Closes the nitrogen end of a piston accumulator.

- Datum: the tube's end face, with which the cap must be flush
- Tube: M62 x 1.5 thread for the first 10.5 mm, a shoulder 14 mm deep, and a 58 mm bore from 16 mm on. A 2 mm vent opens 12.25 mm deep
- Gas at 21 MPa pushes out with 55.5 kN; the test adds half as much again
- On the axis: a charging valve with a 7/16-20 O-ring stud, 9 mm long
- A guard over the valve: two M4 screws, 45 mm apart
- The piston may come to rest on the inner end
- Unscrewed under pressure, the cap must open the vent while its thread still holds
- As much gas space as possible
- Needed: 300 a year

The cap is 25 mm long: 14 mm of thread, then an 11 mm land that seals in the smooth bore. In the tube, 9.5 mm of thread engage; 55.5 kN on their shear area, 0.75 x π x 60.4 x 9.5 mm, is 41 MPa, and the test's 83 kN make it 62 MPa, which 42CrMo4 bears easily.

One groove, 6.2 mm wide, holds an O-ring and its backup ring. It starts 2.5 mm from the inner end. About 5 mm of unscrewing therefore brings the ring out of the bore, and the vent releases the gas with nearly 8 mm of full thread still engaged.

A hollow, 46 mm wide and 13 mm deep, adds 22 cm³ of gas and leaves a 12 mm end wall for the valve's port. The outer face has to be flush, so there is no hexagon; two 5 mm holes take a pin spanner, at right angles to the guard's two M4 threads.

42CrMo4 bar is turned, with land, groove and thread in one chucking, then drilled and blackened.

The part in CadQuery (millimetres):

```python
"""Accumulator gas cap; z = 0 is its inner end, and the face that is flush with the tube's end lies at z = 25."""

import math
import cadquery as cq

FIT = 0.05  # play of spigots and slip fits, off the shaft
SPANNER_D = 5
DASH_4 = (11.1, 12.45, 2.4, 12)  # SAE J1926-1, 7/16-20: thread, mouth, depth and angle of the taper
ACC_D = 68
ACC_BORE = 58
ACC_M = 62
ACC_THREAD = 14
ACC_CAP_L = 25
ACC_GROOVE = (2.5, 6.2, 52.2)
ACC_HOLLOW = 46
ACC_END_WALL = 12
GUARD_SCREW = 22.5
GUARD_TAPPED = (4, 6)  # diameter, depth
GUARD_DRILLED = (3.3, 7.5)


def taper(m, mouth, deep, angle):
    """A port's mouth as (diameter, depth): the O-ring's taper, and 45 degrees on to the thread."""
    throat = mouth - 2 * deep * math.tan(math.radians(angle))
    return [(mouth, 0), (throat, deep), (m, deep + (throat - m) / 2)]


def point(d, angle=118):
    """The height of a drill's point."""
    return d / 2 / math.tan(math.radians(angle / 2))


def spin(points):
    """Revolves a half section of (diameter, height) points."""
    return cq.Workplane("XZ").polyline([(d / 2, z) for d, z in points]).close().revolve(360, (0, 0, 0), (0, 1, 0))


def drill(steps):
    """A hole from the outer face down, through (diameter, depth) points."""
    return spin([(0, ACC_CAP_L), *((d, ACC_CAP_L - depth) for d, depth in steps)])


ACC_LAND = [(ACC_BORE - FIT - 1.4, 0), (ACC_BORE - FIT, 1.5), (ACC_BORE - FIT, ACC_CAP_L - ACC_THREAD)]  # from a cap's inner end
GAS_CAP_SECTION = [*ACC_LAND, (ACC_M - 1.8, ACC_CAP_L - ACC_THREAD), (ACC_M, ACC_CAP_L - ACC_THREAD + 0.9), (ACC_M, ACC_CAP_L - 1), (ACC_M - 2, ACC_CAP_L)]

groove = (
    cq.Workplane("XY", origin=(0, 0, ACC_GROOVE[0]))
    .circle(ACC_D / 2)
    .circle(ACC_GROOVE[2] / 2)
    .extrude(ACC_GROOVE[1])
)
hollow = cq.Workplane("XY").circle(ACC_HOLLOW / 2).extrude(ACC_CAP_L - ACC_END_WALL)

gas_valve_hole = drill([*taper(*DASH_4), (DASH_4[0], ACC_END_WALL + 3), (0, ACC_END_WALL + 3)])
guard_screw = drill([
    (GUARD_TAPPED[0], 0),
    GUARD_TAPPED,
    (GUARD_DRILLED[0], GUARD_TAPPED[1]),
    GUARD_DRILLED,
    (0, GUARD_DRILLED[1] + point(GUARD_DRILLED[0])),
])
spanner_hole = drill([(SPANNER_D, 0), (SPANNER_D, 5), (0, 5 + point(SPANNER_D))])

cap = (
    spin([(0, 0), *GAS_CAP_SECTION, (0, ACC_CAP_L)])
    .cut(groove)
    .cut(hollow)
    .cut(gas_valve_hole)
)
for side in (-GUARD_SCREW, GUARD_SCREW):
    cap = cap.cut(guard_screw.translate((side, 0, 0))).cut(spanner_hole.translate((0, side, 0)))

result = cap
```
